Each of the cabinet's two doors needs something to close against and something for its latch to grip. One piece should do both and hold the door switch. That makes 200 a year.

Measure x from the edge of the door opening, positive over the post, and z from the latch's middle.
- The post's rear face is steel sheet, flat from x 3 to 38 and rounded by a bend from x 0 to 3; the piece is welded to it.
- The latch's cam turns in behind, between z 10 and 28, and reaches to x -9. Its front face is 2 mm behind the post's rear face.
- A foam strip, 6 wide and 50 long, is glued to the front at x -6.5 to -0.5, z -10 to 40.
- The door switch is an M12 barrel at x -15, z -28, with nuts 17 across flats.
- Allow a 150 N pull on the locked door.

Cam, foam and switch all lie just inside the door opening, so a flat tab welded behind the post serves them all. I cut it by laser from steel DC01; it needs no bend and is coated with the shell.

The cam's position sets the thickness at 2 mm. The tab is 57 by 90 mm: 30 mm lie behind the post, 27 of them on its flat for the weld, and 27 stand out into the opening. The cam then overlaps it by 18 mm.

If the 150 N act right at the free edge, the moment where the post's flat begins is 150 x 30 = 4,500 N mm. The cam presses on only 18 mm of that edge. Spread at 45 degrees, the load reaches 30 mm further down, but only 17 up to the tab's end, so 65 mm carry it. The section is 65 x 2² / 6 = 43 mm³, which gives about 104 MPa, below the 140 MPa at which the softest DC01 yields.

The switch's 12.2 mm hole sits in the lower half, so its nuts clear both cam and foam. Corners have a radius of 4, because hands pass here.

CAD program (FreeCAD, mm):

```python
"""Striker. The door shuts against a foam strip on its front, and the latch's cam turns in behind it.
x counts from the cabinet's middle, so the edge of the door opening is at x = 185; y is up from the latch's middle; the front is z = 2."""

import FreeCAD as App
import Part
from FreeCAD import Vector

HEAVY = 2
STRIKER_X, STRIKER_HALF, DOOR_SENSOR = (158, 215), 45, (170, -28)

striker = Part.makeBox(STRIKER_X[1] - STRIKER_X[0], 2 * STRIKER_HALF, HEAVY,
                       Vector(STRIKER_X[0], -STRIKER_HALF, 0))
corners = [e for e in striker.Edges if e.BoundBox.ZLength > HEAVY / 2]
striker = striker.makeFillet(4, corners)
striker = striker.cut(Part.makeCylinder(12.2 / 2, HEAVY + 2, Vector(*DOOR_SENSOR, -1)))

result = striker
Part.show(result)
```
